A small camera aircraft has a bay for battery and electronics, and this lid closes it from above; it is opened at every battery change, by hand, outdoors, and at 20 m/s the air may suck at it with about 7 N. The body offers a recess of 382 × 80 mm at its seat, with walls that lean out by 1° and corners of R30 in front and R12 behind, an opening of 326 × 66 mm that begins 34 mm from the recess's front edge, and two flush magnets, 10 mm across, on the centreline at 23 and 371 mm from that edge. The lid must carry on the body's crown, which stands 35 to 40 mm above the seat in front and a little over 20 behind, and a finger reaches its front edge through a notch 24 mm wide in the crown. 4,000 are needed a year.

Nothing here carries more than air, so the lid is steam-moulded bead foam, cut to the same surface as the body so that the crown runs through. At the seat its outline is 0.3 mm smaller than the recess all round. Its own walls lean in by 0.5°, so the gap widens to between 0.7 and 1.2 mm at the skin. A rim 5 mm deep drops into the opening and takes the side loads, and the magnets only have to hold the lid down. Each magnet of the lid sits in a 3 mm seat, face to face with one in the body.

The corners copy the recess, R30 and R12, so the lid can't go in back to front. The underside is hollowed to 10 mm above the seat, which saves foam. At the front a pocket 24 mm wide reaches 12 mm in behind the edge and 22 mm up from the seat. It leaves a thick lip for a fingertip to hook under.

The model, in build123d:

```python
"""Hatch. X runs aft, Y to the right and Z up.
The recess's front edge lies at x = 146, its seat at z = 32 and its centreline at y = 0."""

import math
from bisect import bisect
from functools import cache
from build123d import *

DATUM = 52  # root chord plane above the floor
DRAFT = 2  # pockets in foam
SHUT_DRAFT = 4  # walls of openings, in which the mould's halves shut on each other
GLUE = 0.1  # play round what is glued into foam
ROOT_Y, TIP_Y = 165, 912  # y of the wing panel's two joints
LEADING = ((262, 0), (713, -13))  # x and z at root and tip
TRAILING = ((686, 0), (940, -9))  # washed out by 1 degree
THICKNESS = 0.11
EDGE = 1.7  # radius of the trailing edges, which the beads must fill
NOSE_TIP = 5
POD = [(NOSE_TIP, 0, 0, 0, 13), (9, 10, 9, 8, 13), (19, 20, 20, 16, 12), (38, 33, 33, 24, 9), (65, 46, 46, 30, 6),
       (100, 56, 59, 33, 3), (140, 61, 67, 36, 0), (200, 64, 71, 39, 0), (280, 64, 69, 49, 0), (380, 63, 63, 56, 0),
       (480, 59, 55, 54, 0), (600, 50, 45, 46, 0), (700, 42, 38, 39, 0), (785, 34, 34, 32, 0), (843, 24, 27, 21, 0)]
BLEND = [(140, 25), (200, 42), (280, 72), (400, 86), (560, 72), (680, 46), (760, 30), (843, 16)]  # x, size of the fillet from pod to wing
NOSE_X, TAIL_X = 140, 843  # the joint at which the nose comes off, and the end of the motor's cowl
COWL_X = 795
COWL_LAP = 5
TAIL_SWEEP = 60  # how far the trailing edge curves aft toward the tail cone
HATCH = ((146, 528, 40), (180, 506, 33), 32, (30, 12), (169, 517))  # outline and opening (from, to, half width), z of the seat, corner radii at front and rear, x of the magnets
HATCH_HOLLOW = 10
NOTCH_WIDE = 24
LIP_LONG, LIP_Z = 12, 54  # the hatch's lip over that notch, and z of its underside
MAGNET_D = 10
MAGNET_H = 3
SKID_THICK = 2


def along(rows, x):
    """The row at x, on curves that pass through the given rows and never overshoot them."""
    k = min(max(bisect([r[0] for r in rows], x) - 1, 0), len(rows) - 2)

    def slopes(i):
        sides = [rows[j:j + 2] for j in (max(i - 1, 0), min(i, len(rows) - 2))]
        before, after = ([(v - u) / (b[0] - a[0]) for u, v in zip(a[1:], b[1:])] for a, b in sides)
        return [2 * p * q / (p + q) if p * q > 0 else 0 for p, q in zip(before, after)]

    h = rows[k + 1][0] - rows[k][0]
    t = (x - rows[k][0]) / h
    return [(1 - t) ** 2 * ((1 + 2 * t) * a + t * h * p) + t * t * ((3 - 2 * t) * b + (t - 1) * h * q)
            for a, b, p, q in zip(rows[k][1:], rows[k + 1][1:], slopes(k), slopes(k + 1))]


@cache
def pod(x):
    """Half width, height, depth and widest line of the pod, and the size of its fillet."""
    return *along([(math.sqrt(r[0] - NOSE_TIP), *r[1:]) for r in POD], math.sqrt(max(x - NOSE_TIP, 0))), *along(BLEND, max(x, NOSE_X))


def fullness(s):
    """Shape of the aerofoil: thickest at 28% of the chord, with both edges round."""
    return 1.45 - 1.15 * s


def camber(s):
    """Share of the half thickness by which the mean line lies above the chord; it is reflexed at the rear."""
    return 0.34 - 0.5 * s * s


def blended(x, y):
    """Pod and wing run together: the square of the half thickness (negative outside the planform), and the camber."""
    width, above, below, _, fillet_size = pod(x)
    lead = LEADING[0][0] + (y - ROOT_Y) * (LEADING[1][0] - LEADING[0][0]) / (TIP_Y - ROOT_Y)
    trail = TRAILING[0][0] + 0.12 * (ROOT_Y - y) + TAIL_SWEEP * max(1 - y / ROOT_Y, 0) ** 3
    s = min(max((x - lead) / (trail - lead), 0), 1)
    wing = (x - lead) * (trail - x) * (THICKNESS * fullness(s)) ** 2 - 0.4 * max(lead - x, x - trail, 0) ** 2
    hull = ((above + below) / 2) ** 2 * (1 - (y / width) ** 2)
    near = max(1 - abs(hull - wing) / fillet_size**2, 0)
    ahead = max(trail - x, 0) / EDGE
    blunt = (1 - near) * EDGE**2 * math.tanh(2 * ahead) * math.exp(-ahead / 4)  # the trailing edge is as round as the panel's
    square = max(hull, wing) + fillet_size**2 * near**3 / 6 + blunt
    share = 1 - near**2 / 2 if hull > wing else near**2 / 2
    run_out = max(square, 5) * max((y - ROOT_Y - 4) / 24, 0) ** 3  # closes the loft beyond the wing joint
    return square - run_out, camber(s) + share * ((above - below) / (above + below) - camber(s))


def on_body(x, y, face):
    """Point of the body's upper (1) or lower (-1) skin."""
    square, bias = blended(x, abs(y))
    return Vector(x, y, math.sqrt(max(square, 0)) * (face + bias))


@cache
def half_width(x):
    inside, outside = 0, ROOT_Y + 30
    while outside - inside > 1e-4:
        y = (inside + outside) / 2
        inside, outside = (y, outside) if blended(x, y)[0] > 0 else (inside, y)
    return inside


def body_stations(count=70):
    """Places of the body's sections: close together where the planform widens or narrows fast."""
    fine, run = [NOSE_X + k / 2 for k in range(2 * (COWL_X + COWL_LAP - NOSE_X) + 1)], [0]
    for a, b in zip(fine, fine[1:]):
        run.append(run[-1] + math.hypot(b - a, 0.8 * (half_width(b) - half_width(a))))
    spots = [(bisect(run, s := run[-1] * k / count) - 1, s) for k in range(1, count)]
    return [NOSE_X, *(fine[i] + (s - run[i]) / (run[i + 1] - run[i]) / 2 for i, s in spots), fine[-1]]


@cache
def body_skin():
    """The body's outside, from the nose joint to the cowl and between the wing joints."""
    sections = []
    for x in body_stations():
        width = half_width(x)
        sides = [[Vector(x, -width, 0), *(on_body(x, -width * math.cos(k * math.pi / 48), face) for k in range(1, 48)), Vector(x, width, 0)]
            for face in (1, -1)]
        sections.append(Wire([Edge.make_spline(points, parameters=list(range(49))) for points in sides]))
    with BuildPart() as skin:
        add(Solid.make_loft(sections))
        with Locations((0, 0, BELLY_Z)):  # the belly is flat under the skid
            Box(4 * TAIL_X, 2 * ROOT_Y, 200, align=(Align.CENTER, Align.CENTER, Align.MIN), mode=Mode.INTERSECT)
    return skin.part


BELLY_Z = SKID_THICK - DATUM


def pocket(span, z0, z1, radius=6, y=0, draft=DRAFT):
    """A drafted pocket over span (from, to, half width), open at z0, with its floor at z1. Radius: of all corners, or (front, rear)."""
    x0, x1, half = span
    with BuildPart() as room:
        with BuildSketch(Plane((0, 0, z0), x_dir=(1, 0, 0), z_dir=(0, 0, z1 - z0))) as outline:
            with Locations(((x0 + x1) / 2, y if z1 > z0 else -y)):
                Rectangle(x1 - x0, 2 * half)
            for end, r in zip((0, -1), radius if isinstance(radius, tuple) else (radius, radius)):
                fillet(outline.vertices().group_by(Axis.X)[end], r)
        extrude(amount=abs(z1 - z0), taper=draft)
    return room.part


def bore(plane, d, long):
    return Solid.make_cylinder(d / 2, long, plane)


def magnet_seats(hatch):
    """Half of each lies in the body and half in the hatch."""
    _, _, z, _, spots = hatch
    return [bore(Plane((x, 0, z - MAGNET_H)), MAGNET_D + GLUE, 2 * MAGNET_H) for x in spots]


def inset(span, by):
    x0, x1, half = span
    return x0 + by, x1 - by, half - by


def lid_hollow(hatch, deep):
    _, opening, z, _, _ = hatch
    out = math.copysign(1, z)
    return pocket(inset(opening, 7), z - 6 * out, z + deep * out)


def lid(hatch, hollow):
    """A hatch cut from the skin, with a locating rim."""
    outline, opening, z, corner, _ = hatch
    out = math.copysign(1, z)
    with BuildPart() as cover:
        add(body_skin())
        add(pocket(inset(outline, 0.3), z, 90 * out, corner, draft=0.5), mode=Mode.INTERSECT)
        add(pocket(inset(opening, 0.3), z, z - 5 * out, 10))
        add([lid_hollow(hatch, hollow), *magnet_seats(hatch)], mode=Mode.SUBTRACT)
    return cover.part


def under_lip():
    """The room under the hatch's lip, into which a fingertip hooks."""
    front = HATCH[0][0]
    return pocket((front - LIP_LONG, front + LIP_LONG, NOTCH_WIDE / 2), HATCH[2] - 1, LIP_Z, 5, draft=SHUT_DRAFT)


@cache
def make_hatch():
    with BuildPart() as hatch:
        add(lid(HATCH, HATCH_HOLLOW))
        add(under_lip(), mode=Mode.SUBTRACT)
    return hatch.part


result = make_hatch()
```
